- The visible tread of a person scale: carries 180 kg at worst, hides the works, is wiped with a damp cloth. 20,000 a year.
- Datum: floor, and centre of the tread; y rearward.
- It rests on a steel frame 71.5 mm up: two 50 mm wide channels at x = ±99, from y = −160 to 146, joined by ribs.
- A 2 mm mat lies on it, its top 75 mm up and its edge protected.
- Below it is a base 388 mm long and 325 mm wide at the rear, narrowing forward 4.8° a side, with its rim 36 mm up. The platform sinks 1.1 mm and may not touch it.
- Dial housing centred at (0, 112): 142 mm foot, four ST3.5 screws at ±42, ±32 from there.
- It is lowered over a movement 45 mm wide, from y = 51 to 178, with a crossbar 73 × 13 mm at y = 112.
- A 74 mm thumb wheel at y = 168.6, 16 to 25 mm up over its travel, must be reached from behind.

The frame carries the bending, so the platform can be a thin shell: 1.5 mm 430 stainless, drawn and polished. It needs no coating that shoes could wear through.

The skirt runs from 75 down to 20 mm and covers the base's rim with about 5 mm of air. At 55 mm deep the pan takes two draws. Corner radii above 50 mm and a 4° flare help the sheet to flow and the pan to leave the die.

The deck is sunk 2 mm inside a bright rim, so the mat lies flush and its edge cannot be kicked up. The recess has 35° sides, easy to draw and to wipe.

The opening is an 84 mm circle joined to a 48 × 138 mm slot. The crossbar passes with 5.5 mm at each end, the movement with 1.5 mm a side, and the housing's foot covers it all. Four 4 mm holes take the housing's screws. A notch 76 mm wide and 8 mm high in the rear skirt frees the thumb wheel.

CAD program (CadQuery, mm):

```python
"""Platform."""

from math import cos, radians, tan
import cadquery as cq

SHEET = 1.5
SCREW_HOLE = 4
LENGTH, WIDTH, TAPER = 396, 314, 4.8
REAR_BOW, FRONT_BOW, REAR_CORNER, FRONT_CORNER = 275, 390, 52, 70
TREAD_Z, SKIRT_Z, EDGE_R, FLARE = 75, 20, 5, 4
GAP_W, GAP_H, GAP_R = 76, 8, 5  # cut out of the skirt at the rear
MAT_T = 2
RECESS_INSET = 6.5
RECESS_SLOPE = 35
DECK_Z = TREAD_Z - MAT_T
WELL_W, WELL_L, WELL_R, WELL_D = 48, 138, 12, 84  # opening for the movement under the dial
DIAL_Y = 112
HOUSING_SCREWS = [(x, y) for x in (-42, 42) for y in (-32, 32)]


def outline(inset=0):
    half, lean = WIDTH / 2 - inset / cos(radians(TAPER)), LENGTH * tan(radians(TAPER))
    front, rear = half - lean, half + lean
    return (
        cq.Sketch()
        .polygon([(front, -LENGTH), (rear, LENGTH), (-rear, LENGTH), (-front, -LENGTH), (front, -LENGTH)])
        .push([(0, LENGTH / 2 - REAR_BOW)])
        .circle(REAR_BOW - inset, mode="i")
        .reset()
        .push([(0, FRONT_BOW - LENGTH / 2)])
        .circle(FRONT_BOW - inset, mode="i")
        .reset()
        .vertices(">Y")
        .fillet(REAR_CORNER - inset)
        .reset()
        .vertices("<Y")
        .fillet(FRONT_CORNER - inset)
        .reset()
    )


def platform_form(skin):
    """The drawn shape, at its outside (skin 0) or inside (skin SHEET). z = 0 is the deck under the mat."""
    run = 1 / tan(radians(RECESS_SLOPE))
    recess = (
        cq.Workplane("XY", origin=(0, 0, MAT_T + 1 - skin))
        .placeSketch(outline(RECESS_INSET - run - skin * tan(radians(RECESS_SLOPE / 2))))
        .extrude(-(MAT_T + 1), taper=90 - RECESS_SLOPE)
    )
    form = (
        cq.Workplane("XY", origin=(0, 0, SKIRT_Z - DECK_Z))
        .placeSketch(outline(skin - (TREAD_Z - EDGE_R - SKIRT_Z) * tan(radians(FLARE))))
        .extrude(TREAD_Z - SKIRT_Z - skin, taper=FLARE)
        .faces(">Z")
        .edges()
        .fillet(EDGE_R - skin)
        .cut(recess)
    )
    rim = form.faces(">Z").val().innerWires()[0]
    form = form.newObject(rim.Edges()).fillet(3.5 - skin)
    return form.faces("|Z").faces(">Z[1]").edges().fillet(2 + skin)


dial = (0, DIAL_Y, 0)
well = cq.Workplane("XY", origin=dial).rect(WELL_W, WELL_L).extrude(-SHEET).edges("|Z").fillet(WELL_R)
well_round = cq.Workplane("XY", origin=dial).circle(WELL_D / 2).extrude(-SHEET)
screws = cq.Workplane("XY", origin=dial).pushPoints(HOUSING_SCREWS).circle(SCREW_HOLE / 2).extrude(-SHEET)
gap = (
    cq.Workplane("XZ", origin=(0, 0, SKIRT_Z - DECK_Z))
    .rect(GAP_W, 2 * GAP_H)
    .extrude(-LENGTH)
    .edges("|Y")
    .fillet(GAP_R)
)

result = (
    platform_form(0)
    .cut(platform_form(SHEET))
    .cut(well)
    .cut(well_round)
    .cut(screws)
    .cut(gap)
)
```
